The front of a printer's chamber must be see-through and frame a door. The chamber runs up to 40 K warmer than the room.

Datum: the middle of the skirt's top edge. Posts with slots for M6 nuts stand at x = ±310, and a rail with the same slot crosses at height 519. The frame's top is at 589, and the side walls' outer faces are at ±329. No rail runs along the lower edge. A sheet metal skirt closes the frame below, with its top edge at height 0. The lid lies on the frame's top and reaches out over the wall.

The door is 484 x 467 mm with 20 mm corners, centred at height 265.5, and lies flush when shut.

Fixed to your part:
- hinges: M5 at x = -257.75, heights 76, 106, 412, 442
- lock strike: M4 at (259, 221) and (259, 247)
- magnet tabs: M3 at x = 259, heights 71.5, 80.5, 478.5, 487.5
- door switch: M4 at x = 193 and 215, height 11.25
- cover caps: 9 mm holes at (±252, 519)

150 a year.

Acrylic is clear and leaves the laser with a clean edge, so pane, door opening and holes come from one cut. I choose 4 mm sheet, 658 x 587 mm, which also covers the edges of the side walls.

The opening is 487 x 470 mm, 1.5 mm clear of the door all round, with 21.5 mm corners. Rounded corners also matter because acrylic cracks from sharp ones.

Acrylic grows about 47e-6 per kelvin more than an aluminium frame. At the corner screws, 400 mm from the middle, and 40 K that is 0.75 mm. The nine M6 screws therefore pass through 7.5 mm holes, with 0.75 mm of room each way, under wide washers.

The upper and lower edges need room too. A pane that filled the 589 mm between skirt and lid would grow 1.1 mm more than the frame at 40 K, and so bow or lift the lid. I therefore leave 1 mm free at each of these two edges, 2 mm in all, and the pane reaches from 1 to 588 mm above the skirt's top edge. The two slits leak a little warm air, as the gap round the door does.

Hinges and lock parts bolt to the 85 mm side strips, next to the posts.

The weak place is the strip under the door. It is 29.5 mm high and has no rail behind it, so it gives at least 1 mm per newton at its middle. I keep it for the larger opening and put only the switch there, near a corner.

CAD program (FreeCAD, mm):

```python
"""Front pane, seen from outside: x runs to the right and y up. The origin is 177 mm below the middle of the skirt's top edge, so heights from that edge are y - 177."""

import FreeCAD as App
import Part
from FreeCAD import Vector

PROFILE = 30
FRAME, POST = 650, 766
OUTER = FRAME / 2
POST_AT = OUTER - PROFILE / 2
DECK_RAIL = 162
TOP_RAIL = 696
DECK_Z = DECK_RAIL + PROFILE / 2
CLEAR = {3: 3.4, 4: 4.5, 5: 5.5, 6: 6.6}
PANE = 4
PANE_HOLE = 7.5
EDGE_ROOM = 1  # at skirt and lid, between which the warm pane grows 1.1 more than the frame
PANE_SCREWS_Z = (189, 356, 526, TOP_RAIL)
PANE_FACE = OUTER + PANE
CAP_AT, CAP_HOLE = 252, 9
DOOR_WIDE, DOOR_LOW, DOOR_HIGH, DOOR_RADIUS, DOOR_GAP = 484, 209, 676, 20, 1.5
HINGE_X, HINGES_Z = -(DOOR_WIDE + DOOR_GAP) / 2, (268, 604)
HINGE_HOLE = 15
STRIKE_SCREWS_Z = (398, 424)
KEEPER_SCREW_X = 259
CATCHES_Z = (253, 660)
CATCH_SCREW_AT = 4.5
SWITCH_X = 204
SWITCH_SCREW_AT = (11, 18)
SWITCH_GAP = 4
SWITCH_Z = DOOR_LOW - DOOR_GAP / 2
SIDES = (-1, 1)


def punch(sheet, d, points):
    """Round holes through the sheet."""
    return sheet.cut([Part.makeCylinder(d / 2, PANE, Vector(x, y, 0)) for x, y in points])


def rounded_plate(wide, low, high, radius):
    """A plate centred on x = 0, with rounded corners."""
    plate = Part.makeBox(wide, high - low, PANE, Vector(-wide / 2, low, 0))
    corners = [e for e in plate.Edges if e.BoundBox.ZLength > PANE / 2]
    return plate.makeFillet(radius, corners)


POST_PANE_SCREWS = [(i * POST_AT, z) for i in SIDES for z in PANE_SCREWS_Z]
END_PANE_SCREWS = [*POST_PANE_SCREWS, (0, TOP_RAIL)]


def wall(wide, low, high, screws, hole=CLEAR[6]):
    """A skirt or pane, seen from outside."""
    return punch(rounded_plate(wide, low, high, 1), hole, screws)


STRIKE_SCREWS = [(KEEPER_SCREW_X, z) for z in STRIKE_SCREWS_Z]
CATCH_SCREWS = [(KEEPER_SCREW_X, z + i * CATCH_SCREW_AT) for z in CATCHES_Z for i in SIDES]


def hinge_screws(side):
    return [(HINGE_X + side * HINGE_HOLE, z + i * HINGE_HOLE) for z in HINGES_Z for i in SIDES]


def switch_screws(side):
    return [(SWITCH_X + i * SWITCH_SCREW_AT[0], SWITCH_Z + side * (SWITCH_GAP / 2 + SWITCH_SCREW_AT[1])) for i in SIDES]


def make_front_pane():
    pane = wall(2 * PANE_FACE, DECK_Z + EDGE_ROOM, POST - EDGE_ROOM, END_PANE_SCREWS, PANE_HOLE)
    pane = pane.cut(rounded_plate(DOOR_WIDE + 2 * DOOR_GAP, DOOR_LOW - DOOR_GAP, DOOR_HIGH + DOOR_GAP, DOOR_RADIUS + DOOR_GAP))
    pane = punch(pane, CLEAR[5], hinge_screws(-1))
    pane = punch(pane, CLEAR[4], STRIKE_SCREWS + switch_screws(-1))
    pane = punch(pane, CLEAR[3], CATCH_SCREWS)
    return punch(pane, CAP_HOLE, [(i * CAP_AT, TOP_RAIL) for i in SIDES])


result = make_front_pane()
Part.show(result)
```
